The outer half of a drive wheel pulls a robot's rubber track by its guide teeth. Measured outward from the track's middle plane, a flat back disc closes it at -6 mm and a steel hub's flange, 88 mm across, bears on it at +14; the hub has a 61.9 mm pilot and six M5 screws on a 74 mm circle. A cap, 88.8 mm across, plugs into the outer side from +20, held by a 3.5 mm O-ring in a groove of 83.8 mm that wants a quarter of squeeze. The track lies on 143 mm diameter, its edge is at +30, and twelve teeth fit round a turn. Each tooth is 10 wide, 17 high, 16 long at its root and 8 at its tip. Peak torque is 20 N m, in mud and water. Eighty are needed a year.

Rubber teeth load this part gently. 20 N m at the track's pitch radius of 73.5 mm is 272 N, and if one tooth's flank of 10 x 17 mm took it all, that would be 1.6 MPa. Nylon carries this easily, weighs less than half as much as aluminium and does not rust. At 80 a year it is turned from PA6 rod, and its pockets and holes are milled.

Twelve pockets open toward the back disc. They widen from 18 mm at the bottom to over 20 at the rim, so the teeth enter freely, and their floor lies 6.5 mm below the tooth's tip. A 16 mm hole through each pocket lets mud out sideways.

The 89 mm recess squeezes the O-ring to (89 - 83.8) / 2 = 2.6 mm, a quarter less than its section. The ring also bridges the nylon's growth in damp and heat. A 1 mm chamfer leads it in. The 62 mm bore centres on the hub.

The model, in build123d:

```python
"""Sprocket."""

import math
from build123d import *

GUIDE_ROOM = 6
SPROCKET_D, SPROCKET_LUGS, SPROCKET_HALF_W, SPROCKET_CAP_D = 143, 12, 28, 89
SPROCKET_HOLE_D, SPROCKET_HOLE_CIRCLE, SPROCKET_BORE, SPROCKET_SCREW_CIRCLE, SPROCKET_WEB = 16, 114, 62, 74, 14
CAP_LEAD_IN = 1
CLEAR = {2.5: 2.9, 3: 3.4, 4: 4.5, 5: 5.5, 6: 6.6, 8: 9}
X, Y, Z = Vector(1, 0, 0), Vector(0, 1, 0), Vector(0, 0, 1)
CUT = Mode.SUBTRACT


def sin(angle):
    return math.sin(math.radians(angle))


def cos(angle):
    return math.cos(math.radians(angle))


def polar(radius, angle, centre=(0, 0)):
    return centre[0] + radius * cos(angle), centre[1] + radius * sin(angle)


def circle_of(count, diameter, start=0, centre=(0, 0)):
    return [polar(diameter / 2, start + 360 * k / count, centre) for k in range(count)]


def at_z(z, spots):
    return [(x, y, z) for x, y in spots]


def on(point, way, across=None):
    """The place at a point whose z axis looks along way."""
    way = Vector(way)
    return Location(Plane(point, x_dir=across or (Y if abs(way.X) > 0.9 else X - way * way.X), z_dir=way))


def wrap_edges(circles):
    """Tangents and arcs anticlockwise round (x, y, radius); radius 0 is a corner, a negative one a hollow."""
    normals = []
    for (ax, ay, ar), (bx, by, br) in zip(circles, circles[1:] + circles[:1]):
        normals.append(math.degrees(math.atan2(by - ay, bx - ax) + math.asin((ar - br) / math.hypot(bx - ax, by - ay))) - 90)
    edges = []
    for k, (x, y, r) in enumerate(circles):
        start, stop, (bx, by, br) = normals[k - 1], normals[k], circles[(k + 1) % len(circles)]
        sweep = (stop - start) % 360 - 360 * (r < 0)
        if r:
            edges.append(Edge.make_three_point_arc(*(polar(r, start + sweep * f, (x, y)) for f in (0, 0.5, 1))))
        edges.append(Edge.make_line(polar(r, stop, (x, y)), polar(br, stop, (bx, by))))
    return edges


def wrap(*circles):
    return Face(Wire(wrap_edges(list(circles))))


def outline(*corners):
    """A polygon through (x, y) or (x, y, corner radius)."""
    if sum(a[0] * b[1] - a[1] * b[0] for a, b in zip(corners, corners[1:] + corners[:1])) < 0:
        corners = corners[::-1]
    circles = []
    for k, corner in enumerate(corners):
        here, radius = Vector(corner[:2]), corner[2] if len(corner) > 2 else 0
        back, ahead = ((Vector(corners[j % len(corners)][:2]) - here).normalized() for j in (k - 1, k + 1))
        centre = here + (back + ahead) * (radius / abs(back.cross(ahead).Z) if radius else 0)
        circles.append((centre.X, centre.Y, math.copysign(radius, ahead.cross(back).Z)))
    return wrap(*circles)


def plan(sketch, z0, z1, mode=Mode.ADD):
    """Extrudes a sketch in (x, y) from z0 to z1."""
    extrude(Plane.XY.offset(z0) * sketch, z1 - z0, dir=Z, mode=mode)


def turned(*corners, mode=Mode.ADD):
    """Revolves (diameter, z) or (diameter, z, chamfer) about z."""
    points, profile = [Vector(c[0] / 2, c[1]) for c in corners], []
    for k, corner in enumerate(corners):
        ends = [points[k] + (points[j % len(points)] - points[k]).normalized() * corner[2] for j in (k - 1, k + 1)] if len(corner) > 2 else [points[k]]
        profile += [(p.X, p.Y) for p in ends]
    revolve(Plane.XZ * outline(*profile), Axis.Z, mode=mode)


def pins(spots, way, diameter, length, mode=Mode.ADD):
    with Locations(*(on(spot, way) for spot in spots)):
        Cylinder(diameter / 2, length, align=(Align.CENTER, Align.CENTER, Align.MIN), mode=mode)


def holes(spots, way, diameter, depth):
    pins(spots, way, diameter, depth, CUT)


def sprocket_disc(start, lead_in=0.5):
    """z = 0 lies in the middle of the track."""
    turned((SPROCKET_BORE, start), (SPROCKET_D, start), (SPROCKET_D, SPROCKET_HALF_W, 2), (SPROCKET_CAP_D, SPROCKET_HALF_W, lead_in), (SPROCKET_CAP_D, SPROCKET_WEB), (SPROCKET_BORE, SPROCKET_WEB, 0.5))
    holes(at_z(start, circle_of(SPROCKET_LUGS, SPROCKET_HOLE_CIRCLE)), Z, SPROCKET_HOLE_D, SPROCKET_HALF_W - start)
    holes(at_z(start, circle_of(6, SPROCKET_SCREW_CIRCLE)), Z, CLEAR[5], SPROCKET_WEB - start)


pocket = wrap((SPROCKET_HOLE_CIRCLE / 2, 0, 9), (SPROCKET_D / 2 + 10, 0, 11))
with BuildPart() as part:
    sprocket_disc(-GUIDE_ROOM, CAP_LEAD_IN)
    plan(Sketch([Rot(0, 0, 360 * k / SPROCKET_LUGS) * pocket for k in range(SPROCKET_LUGS)]), -GUIDE_ROOM, GUIDE_ROOM, CUT)  # the guide teeth drive in these

result = part.part
```
